Under each of a robot's three trays run two lengthwise bars, which pass its load to steel arms at the sides. All six should be the same part, so 12,000 are made a year. Measured rearward from the robot's axle, the arms' M5 screws lie at −90 and 30 mm for the lowest tray, −47 and 73 mm for the middle one, and 3 and 123 mm for the top one. The tray, which reaches from −243 mm (−232 for the lowest) to 215 mm, is held by M3 screws at −190 and 155 mm and must lie flat on the bar. A cross bar 10 mm thick is fixed from the side by two M4 at −28 and −12 mm. The lowest tray holds 20 kg and the others 10 kg, at worst all on the front lip.

One bar can serve all three levels if it has the screw holes of all three. The six M5 positions are at least 27 mm apart, so they don't run into each other. Their heads are countersunk, because the tray lies on top.

The lowest tray is the worst case. With 20 kg on the front lip, each bar takes 100 N, 142 mm ahead of its first screw: 14.2 N m. I count only the 8.8 mm of width left beside the countersink, over the full 10 mm of height. That gives 147 mm³ and 97 MPa, which 6063-T6 bears.

So the bar is plain 20 x 10 mm flat stock, sawn to 375 mm. Its ends stop 15 mm past the tray's screws. The M3 holes are tapped, and the two M4 pass through the side at half height, where bending stresses the metal least. Powder coating finishes it.

The model, in CadQuery:

```python
"""Tray beam."""

import math
import cadquery as cq

SIDES = (1, -1)  # rear, front
CLEAR = {3: 3.4, 4: 4.5, 5: 5.5, 6: 6.6}
SINK = 2.24  # a countersunk head, in diameters
LEAN, RAIL_Y = 11.5, -64
ARM_U = (273, 485, 736)
ARM_Y = [RAIL_Y + u * math.sin(math.radians(LEAN)) for u in ARM_U]
ARM_SCREWS = (-80, 40)
FRAME_Y = (-205, 170)
FRAME_W = 20
FRAME_T = 10
TRAY_SCREW_Y = (-190, 155)
BAR_Y = -20
BAR_SCREW = 8


def frame_screws(level):
    """y of the screws that hold a tray's beams on its arms."""
    return [ARM_Y[level] + y for y in ARM_SCREWS]


beam = (
    cq.Workplane("XZ", origin=(0, FRAME_Y[0], -FRAME_T / 2))
    .rect(FRAME_W, FRAME_T)
    .extrude(FRAME_Y[0] - FRAME_Y[1])
    .faces(">Z")
    .workplane(origin=(0, 0, 0))
    .pushPoints([(0, y) for level in range(3) for y in frame_screws(level)])
    .cskHole(CLEAR[5], 5 * SINK, 90)
    .faces(">Z")
    .workplane(origin=(0, 0, 0))
    .pushPoints([(0, y) for y in TRAY_SCREW_Y])
    .hole(3)
    .faces(">X")
    .workplane(origin=(0, 0, -FRAME_T / 2))
    .pushPoints([(BAR_Y + s * BAR_SCREW, 0) for s in SIDES])
    .hole(CLEAR[4])
)

result = beam
```
